A rotating shaft passes up through the floor of a high-vacuum chamber to swing a shutter. This part guides and seals it. Heights are from the floor's upper face.

- Floor: 20 mm thick with a 26 mm hole. An O-ring lies in a groove in the upper face, from 30 to 37.8 mm diameter.
- Clamping from below: a 1-14 UNS nut, 8 mm high.
- Shaft: 9.95 mm, stainless, put in from above. It carries two O-rings at +2 and -14, which stand out to 10.7 mm when free.
- The shaft's collar runs at +10; a thrust washer bears on the lower end at -40.
- Motion: 60° in half a second, 0.8 N m at most; 8 N push the shaft upward.
- No zinc and no ordinary grease.
- 60 a year.

One turned piece can be bolt, bearing and seal bore together.

- **Material:** CuAl10 bronze. It has no zinc to evaporate, and a stainless shaft runs on it without galling.
- **Shank:** 25.4 mm, to -40. The thread starts at -16, inside the floor, so the nut can draw the head down fully.
- **Head:** 42 mm across and 10 mm high, to cover the O-ring's groove of 37.8 mm.
- **Spanner flats:** 36 mm across, narrower than the groove. They therefore start 4 mm up, and the rim below stays round over the seal.
- **Bore:** reamed to 10 mm. It guides the shaft over 48.5 mm with 0.05 mm of play.
- **Mouth:** flared to 11.2 mm at the top, so the O-rings' 10.7 mm enters without being cut.

The flats are milled after turning.

The model, in OpenSCAD:

```openscad
// Shutter gland.

$fn = 96;

BOLT_D = 25.4;
BOLT_HEAD = 42;
BOLT_HEAD_H = 10;
BOLT_L = 40;
BOLT_FLATS = 36;
BOLT_FLAT_Z = 4;
SHUTTER_SHAFT = 10;

eps = 0.01;

// Revolves corners [radius, height] about z.
module turned(points) {
    rotate_extrude() polygon(points);
}

// Head on z = 0 with its spanner flats, shank downward.
module baseplate_bolt(length = BOLT_L) {
    r = BOLT_D / 2;
    rim = BOLT_HEAD / 2;
    difference() {
        turned([
            [0, -length], [r - 1.2, -length], [r, 1.2 - length], [r, 0],
            [rim, 0], [rim, BOLT_HEAD_H - 1], [rim - 1, BOLT_HEAD_H], [0, BOLT_HEAD_H]
        ]);
        for (turn = [0, 180])
            rotate([0, 0, turn])
                translate([BOLT_FLATS / 2, -BOLT_HEAD / 2, BOLT_FLAT_Z])
                    cube([BOLT_HEAD - BOLT_FLATS / 2, BOLT_HEAD, BOLT_HEAD_H - BOLT_FLAT_Z + eps]);
    }
}

// Shaft bore, flared at the top of the head.
module shaft_bore() {
    r = SHUTTER_SHAFT / 2;
    turned([
        [0, -BOLT_L - eps], [r, -BOLT_L - eps], [r, BOLT_HEAD_H - 1.5],
        [r + 0.6, BOLT_HEAD_H], [r + 0.6, BOLT_HEAD_H + eps], [0, BOLT_HEAD_H + eps]
    ]);
}

difference() {
    baseplate_bolt();
    shaft_bore();
}
```
